Eight RJ45 plugs side by side, at 15.875 mm pitch, need a body that guides, latches and stops them. Sizes in mm, from the board's top and the panel's front.

Each opening is 11.9 × 6.8 with its floor at 2.6, and latch slots above it 6.3 wide to 10.7 and 4.06 wide to 11.9. The latch snaps behind a catch that ends 2.4 back; the nose reaches 8.3. A latched plug is pulled with 50 N.

A 0.2 shield wraps the body, 127 × 12.8 outside and 18.2 deep, with a finger 2.4 high reaching 5.7 back at each side of a plug. Four tabs of the shield, 3 wide, fold under the body's front edge, 15.9 and 47.6 either side of the middle, and turn down into the board 4 back. From behind, each port takes a contact carrier 1.4 high, 9.4 wide below and 11.2 above, which lies on the board with its front 1.4 back. Its contacts rise to 4.9 where they pass under the plug's stop, and its tails end 2.1 below the board's top. The board has 3.2 holes, 8.5 back, at the middle and 47.6 either side. It is soldered in a wave. V-0; 60,000 a year.

PBT with 30% glass, V-0, keeps its shape over 127 mm and bears the heat of soldering. It is injection moulded and pulled along the plug's way. The mould parts at the plug's stop, 8.5 back, and cores reaching forward from behind form the rear of the catches, so no side cores are needed.

Two catches share the pull. Each is 1.2 high and 2.2 deep where it joins the side: 25 / 2.64 = 9.5 MPa. Two walls 1.2 thick stop the plug's body at its sides and leave the middle open for nose and latch.

The carriers slide into a dovetail channel with 0.08 of play, its lower edges flared to the rear as a lead-in. Pockets from behind core the thick webs between ports down to walls of about 1.2, with 0.9 left beside the fingers and 0.6 to 0.8 over the cavities' upper corners.

Three 3 mm pegs go 2.6 deep, so they find the board before the tails do.

The part in FreeCAD (millimetres):

```python
"""Jack housing."""

import math

import FreeCAD as App
import Part
from FreeCAD import Vector

PORTS = 8
PORT_PITCH = 15.875
BANK_W = PORTS * PORT_PITCH
JACK_H, JACK_D, DRAFT = 12.6, 18, 0.6  # depth and draft
CAVITY_W, CAVITY_H, CAVITY_Z = 11.9, 6.8, 2.6
LATCH_W, LATCH_STEP, KEY_W, KEY_H = 6.3, 1.3, 4.06, 2.5
CATCH_Y, STOP_Y, STOP_T, THROAT_H = 2.4, 8.5, 1.2, 2.6
CAVITY_TOP = CAVITY_Z + CAVITY_H
CORE_Y, CORE_W, CORE_TOP_W, SKIN = 4, 1.5, 7.2, 1  # coring between the cavities
PEG_PITCH, PEG_D, PEG_L, PEG_LEAD = 3 * PORT_PITCH, 3, 2.6, 0.3  # the pegs are in the board before the tails reach it
SHUT_OFF = 3  # lean of the faces on which the mould's cores meet
SHIELD_T, SHIELD_R, SHIELD_EDGE = 0.2, 0.2, 0.4  # spring-temper sheet, inside radius, lower edge of its face
FINGER_W = 2.4
FINGER_L = 4.8
RELIEF = 0.3
FINGER_X, FINGER_Z = CAVITY_W / 2 + SHIELD_T, CAVITY_Z + CAVITY_H / 2
CURL_L = 0.8
TUCK_W = 3
FRONT_PIN_Y = 4
INSERT_FRONT = 1.4
INSERT_W = 9.4
INSERT_TOP_W = 11.2
INSERT_H = 1.4
INSERT_PLAY = 0.08


def row(count, pitch):
    return [(i - (count - 1) / 2) * pitch for i in range(count)]


PORT_X = row(PORTS, PORT_PITCH)
TUCK_X = row(PORTS // 2, 2 * PORT_PITCH)  # the shield's tabs
PEGS = [(x, STOP_Y) for x in row(3, PEG_PITCH)]


def both_sides(half):
    return half + [(-x, y) for x, y in reversed(half)]


def inset(start, end, draft):
    """How far a drafted face moves in between two depths."""
    return abs(end - start) * math.tan(math.radians(draft))


def block(width, height, low, start, end, draft=-DRAFT):
    """A block standing on height low, from depth start to depth end; a negative draft widens it."""
    step = inset(start, end, draft)
    (y1, step1), (y2, step2) = sorted([(start, 0), (end, step)])
    side, top = width / 2, low + height
    return Part.makeWedge(
        step1 - side, y1, low + step1, low + step2, step2 - side,
        side - step1, y2, top - step1, top - step2, side - step2,
    )


def mouth():
    """An RJ45 opening with its two latch slots."""
    return block(CAVITY_W, CAVITY_H, CAVITY_Z, 0, CATCH_Y, 0).fuse(
        [
            block(LATCH_W, CAVITY_H + LATCH_STEP, CAVITY_Z, 0, CATCH_Y, 0),
            block(KEY_W, CAVITY_H + KEY_H, CAVITY_Z, 0, CATCH_Y, 0),
        ]
    ).removeSplitter()


def channel_outline(grow):
    """The insert's dovetail, under a ledge on each side, with its faces moved out by grow."""
    low, high, top = INSERT_W / 2 + INSERT_PLAY, INSERT_TOP_W / 2 + INSERT_PLAY, INSERT_H + INSERT_PLAY
    drop = grow * math.tan(math.atan2(high - low, INSERT_H) / 2)
    low, high = low + grow, high + grow
    return both_sides(
        [
            (low, -1 - grow),
            (low, -drop),
            (high, INSERT_H - drop),
            (high, top + grow),
            (low, top + grow),
            (low, CAVITY_Z + 1 + grow),
        ]
    )


def channel():
    """The insert's channel, widening to the rear."""
    sections = []
    for y in (INSERT_FRONT, JACK_D):
        points = [Vector(x, y, z) for x, z in channel_outline(inset(INSERT_FRONT, y, DRAFT))]
        sections.append(Part.makePolygon(points + points[:1]))
    return Part.makeLoft(sections, True, True)


def channel_flare():
    """The lower edges of an insert's channel flare to the rear, and lead the insert in."""
    return block(INSERT_W + 4 * INSERT_PLAY, SKIN, 2 * INSERT_PLAY - SKIN, INSERT_FRONT, JACK_D, -SHUT_OFF)


def port_cores():
    """The room of one port: the plug's cavity from the front; latch room, throat and insert channel from behind."""
    finger_w, finger_h = 2 * (FINGER_X + SHIELD_R + SHIELD_T / 2), FINGER_W + RELIEF
    return block(CAVITY_W, CAVITY_H, CAVITY_Z, STOP_Y, 0).fuse(
        [
            mouth(),
            block(finger_w, finger_h, FINGER_Z - finger_h / 2, FINGER_L + CURL_L + 2 * SHIELD_T, 0),
            # the contacts pass under the wall that stops the plug
            block(INSERT_W, THROAT_H, CAVITY_Z, STOP_Y, STOP_Y + STOP_T, 0),
            block(CAVITY_W, CAVITY_H, CAVITY_Z, STOP_Y + STOP_T, JACK_D),
            # behind the plug only the shield roofs the latch's room
            block(LATCH_W, JACK_H, CAVITY_TOP, STOP_Y + STOP_T, JACK_D),
            # room for the latch and the plug's nose
            block(LATCH_W, CAVITY_H + KEY_H, CAVITY_Z, CATCH_Y, JACK_D),
            channel(),
            channel_flare(),
        ]
    ).removeSplitter()


def coring():
    """Pockets from behind that keep the walls even: a T between two cavities, and a bar at each end."""
    walls, top = row(PORTS - 1, PORT_PITCH), JACK_H - SKIN - CORE_W
    tee = block(CORE_W, JACK_H - 2 * SKIN, SKIN, JACK_D, CORE_Y, DRAFT).fuse(
        block(CORE_TOP_W, CORE_W, top, JACK_D, CORE_Y, DRAFT)
    ).removeSplitter()
    bar = block(CORE_TOP_W / 2 - SKIN - SHIELD_T, CORE_W, top, JACK_D, CORE_Y, DRAFT)
    ends = row(2, BANK_W - CORE_TOP_W / 2 - SKIN - SHIELD_T)
    return [tee.translated(Vector(x, 0, 0)) for x in walls] + [bar.translated(Vector(x, 0, 0)) for x in ends]


def rounded_rectangle(y, width, height, radius):
    """An upright rectangle at depth y, standing on the ground, with round corners."""
    x, low, high = width / 2 - radius, JACK_H / 2 - height / 2 + radius, JACK_H / 2 + height / 2 - radius
    edges, last = [], Vector(x + radius, y, low)
    for cx, cz, turn in ((x, high, 0), (-x, high, 90), (-x, low, 180), (x, low, 270)):
        start, middle, end = [
            Vector(cx + radius * math.cos(math.radians(a)), y, cz + radius * math.sin(math.radians(a)))
            for a in (turn, turn + 45, turn + 90)
        ]
        edges += [Part.LineSegment(last, start).toShape(), Part.Arc(start, middle, end).toShape()]
        last = end
    return Part.Wire(edges)


def body(end):
    """The solid housing from the plug's stop to one end, drafted."""
    step = inset(STOP_Y, end, DRAFT)
    width, radius = BANK_W - 2 * SHIELD_T, 1.5 * SHIELD_R
    near = rounded_rectangle(STOP_Y, width, JACK_H, radius)
    far = rounded_rectangle(end, width - 2 * step, JACK_H - 2 * step, radius - step)
    return Part.makeLoft([near, far], True, True)


housing = body(SHIELD_T).fuse(body(JACK_D))
end_edges = [
    edge for edge in housing.Edges if min(abs(edge.CenterOfMass.y - y) for y in (SHIELD_T, JACK_D)) < 0.001
]
housing = housing.makeChamfer(SHIELD_R / 2, end_edges)

pegs = []
for x, y in PEGS:
    pegs.append(Part.makeCone(PEG_D / 2 - PEG_LEAD, PEG_D / 2, PEG_LEAD, Vector(x, y, -PEG_L)))
    pegs.append(Part.makeCylinder(PEG_D / 2, PEG_L - PEG_LEAD + SKIN / 2, Vector(x, y, PEG_LEAD - PEG_L)))
housing = housing.fuse(pegs)

port = port_cores()
for x in PORT_X:
    housing = housing.cut(port.translated(Vector(x, 0, 0)))

for pocket in coring():
    housing = housing.cut(pocket)

# room for the shield's tabs
tab_room = block(TUCK_W + 2 * RELIEF, 2 * SHIELD_EDGE, -SHIELD_EDGE, FRONT_PIN_Y + RELIEF, 0)
for x in TUCK_X:
    housing = housing.cut(tab_room.translated(Vector(x, 0, 0)))

result = housing
Part.show(result)
```
